People must see from the side what a mobile robot is about to do. This part spreads the light of an LED tape, 10 x 2 mm, along each flank; 200 a year.

It lies on 1 mm of squeezed foam on a level plastic ledge, 44 mm deep. Measure outward from the ledge's inner edge and upward from its top. Four brass sleeves, 6 mm in diameter, rise through the ledge 12 mm out, at 80 and 240 mm to each side of the middle. They end 4 mm up, under 12 mm washers.

The ledge's ends slant: half its length is 334.8 mm at the inner edge and 370 mm at the outer. A laser scanner stands just past one end and a corner cover past the other; the scanner looks along a plane 29 mm up. Keep at least 5 mm below that plane. Room temperature varies by 20 K.

One section runs the full length, so this is an extruded acrylic diffuser profile, mitred and drilled. It needs one die, and any length can be cut from it.

The section has a flat foot, 3 mm thick, from 5 to 42 mm out, which carries the tape. From its outer edge a 3 mm face leans back over the tape and ends 21 mm above the foot's underside. With the foam that is 22 mm above the ledge, 7 mm under the scan plane.

The ends follow the ledge's slant, 2 mm short of it, so they clear the scanner and the corner cover as the ledge does. The piece is 733 mm long at its outer edge.

The foot is as thick as the sleeves leave room for, so the washers clamp on brass and do not squeeze the acrylic. Its holes are 7 mm, 0.5 mm free all round. Over 20 K an outer hole moves 240 x 0.00007 x 20 = 0.34 mm, so the strip can stretch without cracking.

CAD program (build123d, mm):

```python
"""Side light: x runs along it from the middle, -y outward from the ledge's inner edge, and z up from the foot's underside, which lies 1 mm above the ledge's top."""

import math
from build123d import *

HANG = (Align.CENTER, Align.CENTER, Align.MAX)
SIDES = (-1, 1)
SKIRT_DEEP = 44
SIDE_SKIRT = (370, 174)
SKIRT_END_LEAN = 0.8
SIDE_SCREWS = (-240, -80, 80, 240)
SKIRT_SCREW_OUT = 12
STRIP_IN, STRIP_OUT, STRIP_TOP, STRIP_T = 5, 42, (33, 21), 3  # light strip, from the ledge's inner edge; it ends 7 under the scan plane
SLEEVE_HOLE = 7


def cut_off(origin, normal, d=0):
    """Takes away what lies beyond a plane, moved in by d."""
    split(bisect_by=Plane(origin, z_dir=normal).offset(-d), keep=Keep.BOTTOM)


def drill(plane, points, d, depth):
    """Holes from a plane, against its z."""
    with Locations(plane), Locations(*points):
        Cylinder(d / 2, depth, align=HANG, mode=Mode.SUBTRACT)


def strip_section():
    """The light strip's profile, outward from the ledge's inner edge and up from the foot's underside: a foot, and a face that leans back over the LED tape."""
    lean = (STRIP_OUT - STRIP_TOP[0]) / (STRIP_TOP[1] - STRIP_T)
    across = STRIP_T * math.hypot(1, lean)
    return [(STRIP_IN, 0), (STRIP_OUT, 0), (STRIP_OUT, STRIP_T), STRIP_TOP, (STRIP_TOP[0] - across, STRIP_TOP[1]), (STRIP_OUT - across, STRIP_T), (STRIP_IN, STRIP_T)]


def strip_end(size):
    """Half the length of a light strip, at the ledge's inner edge."""
    return size[0] - SKIRT_DEEP * SKIRT_END_LEAN - 2


size = SIDE_SKIRT
screws = SIDE_SCREWS
holes = ()

with BuildPart() as strip:
    with BuildSketch(Plane.YZ):
        Polygon(*[(-out, z) for out, z in strip_section()], align=None)
    extrude(amount=size[0], both=True)
    for s in SIDES:
        cut_off((s * strip_end(size), 0, 0), (s, SKIRT_END_LEAN, 0))
    drill(Plane.XY.offset(STRIP_T), [(x, -SKIRT_SCREW_OUT) for x in screws], SLEEVE_HOLE, STRIP_T)
    for at, d, depth in holes:
        drill(at, [(0, 0)], d, depth)

result = strip.part
```
